Half of a side plate for a welded box beam, 120 a year. The beam carries a 20 t cart from its middle to its steered end; two such plates stand side by side in it. x runs from mid-length toward that end, z from the floor.

The battery hangs beside the middle, where the beam may be deep. Past x = 625 the steering gear needs the room below. The bottom flange's top face is therefore at z = 205 up to x = 625, then at z = 400 as far as the end wall at x = 2175. The top flange's underside is at z = 515.

Cross plates pass through at x = 715 and 1430 (25 mm) and x = 1555 (20 mm), slotted from below up to z = 457. Cable sleeves cross at z = 457: 60.3 mm at x = 654 and 33.7 mm at x = 2000. The other half joins at x = 0 with full strength. Each plate takes 30 kN of shear at x = 654. Allow for hot-rolled tolerances.

A stepped plate follows both flange levels without a joint at the step: 310 mm deep beside the battery and 115 mm beyond x = 625. It is laser cut from 25 mm S355, with all slots and holes in the same cut.

The weak place is the sleeve hole at x = 654, which leaves 53 mm of the shallow part. There 30 kN over 25 x 53 mm is 23 MPa, so the hole needs no reinforcement.

Slots from the top edge down to z = 457 take the cross plates. They are 26.5 and 21.5 mm wide, 1.5 mm over nominal. The sleeve holes are also 1.5 mm over, at 61.8 and 35.2 mm.

The joint at mid-length lies where the beam bends most. Its edge is bevelled at 45° from both faces to a 2 mm root, so it can be welded right through from both sides.

The part in CadQuery (millimetres):

```python
"""Castor web. x is as in the brief; y is the height above the floor, the brief's z; z runs through the thickness, from the plate's middle."""

import math
import cadquery as cq

DECK_W = 2000
DECK_Z = 550
PLATE_T = 10  # deck, skirts, end plates and ribs
UNDER = DECK_Z - PLATE_T
DECK_SEAM = 715  # butt welds, ground flush, since the cutting table takes 3000 x 1500
ROOT_FACE, BEVEL = 2, 45  # of the butt welds in deck, top flanges and webs (ISO 9692-1)
END_X = 2185
END_IN = END_X - PLATE_T
BEAM_T = 25
WEB_TOP, WEB_Z, BELLY_Z, BELLY_X = UNDER - BEAM_T, 400, 205, 625
DUCT_Z = 457  # height of the conduits, and of the halving joints' floors
JOINT_PLAY = 1.5  # the halving joints take hot-rolled plate at its thickest (EN 10029, class A)
BOLSTER_XS = (-1430, -DECK_SEAM, DECK_SEAM, 1010, 1210)
LUG_X = 1555
LUG_T = 20
BIG_PIPE = (60.3, 3.2)
MID_PIPE = (33.7, 2.6)
PIPE_PLAY = 1.5
CROSSING_X = 654
LAMP_SLEEVE_X = 2000


def weld_bevel(plate, x, root, way):
    """Bevels the end at x of a plate that lies beyond it, from the height root up (way 1) or down (-1)."""
    rise = way * 50 * math.tan(math.radians(BEVEL))
    wedge = (
        cq.Workplane("XZ")
        .polyline([(x, root), (x + 50, root + rise), (x, root + rise)])
        .close()
        .extrude(DECK_W, both=True)
    )
    return plate.cut(wedge)


def pipe_hole(plate, x, y, size):
    return (
        plate.faces(">Z")
        .workplane(origin=(0, 0, 0))
        .pushPoints([(x, y + PIPE_PLAY / 2 - 0.02)])
        .hole(size[0] + PIPE_PLAY)
    )


crossing = [(-x, BEAM_T) for x in BOLSTER_XS if x < 0] + [(LUG_X, LUG_T)]

plate = (
    cq.Workplane("XY")
    .polyline([(0, BELLY_Z), (BELLY_X, BELLY_Z), (BELLY_X, WEB_Z), (END_IN, WEB_Z), (END_IN, WEB_TOP), (0, WEB_TOP)])
    .close()
    .extrude(BEAM_T / 2, both=True)
)
for x, t in crossing:
    plate = plate.cut(
        cq.Workplane("XY", origin=(x, WEB_TOP, 0)).box(t + JOINT_PLAY, 2 * (WEB_TOP - DUCT_Z), 2 * BEAM_T)
    )
plate = pipe_hole(plate, CROSSING_X, DUCT_Z, BIG_PIPE)
plate = pipe_hole(plate, LAMP_SLEEVE_X, DUCT_Z, MID_PIPE)
for way in (-1, 1):
    plate = weld_bevel(plate, 0, way * ROOT_FACE / 2, way)

result = plate
```
